- Lifts a pipe clamp off a steel carriage plate, so that the bend of a mortar hose coupling clears the plate and a hand gets round its collar.
- The clamp is 86 × 30 mm at its foot and 66 mm high, with the hose in the middle of that height. Its two M6 screws stand 66 mm apart.
- The plate below is 23 mm thick, with M6 threads right through at the same spacing.
- The hose's axis should lie 75 to 95 mm above the plate.
- Loads are the tug of a filled hose and a person coupling up. Wet mortar and washing.
- 40 a year.

A solid block does this with one saw cut and two holes. I cut 86 mm off a 50 × 30 mm flat bar and get the clamp's own footprint, so the clamp is supported all over and no ledge collects mortar.

The height follows from the screws. If they run through clamp and block into the plate, one pair holds everything. With M6 × 130 screws, a 1.6 mm washer, the 66 mm clamp and a 50 mm block, 12.4 mm is left in the plate's thread, about twice the screw's diameter. The hose's axis then lies 50 + 33 = 83 mm up, inside the range.

The holes are 6.6 mm, drilled straight through. Aluminium 6061 saws and drills easily. Anodising protects it from washing water, but not from wet mortar, whose alkali dissolves the film and then attacks the metal. So mortar must be rinsed off the block before it sets. At least 6.7 mm of metal stands round the holes, and a splash that is missed only marks the surface. A welded or folded bracket would need more steps for the same job.

CAD program (CadQuery, mm):

```python
"""Inlet stand."""

import cadquery as cq

INLET_STAND = (86, 30, 50)
HOSE_BOLTS = [(-33, 0), (33, 0)]

result = (
    cq.Workplane("XY")
    .box(*INLET_STAND, centered=(True, True, False))
    # clamp screws
    .faces(">Z")
    .workplane(origin=(0, 0, INLET_STAND[2]))
    .pushPoints(HOSE_BOLTS)
    .hole(6.6)
)
```
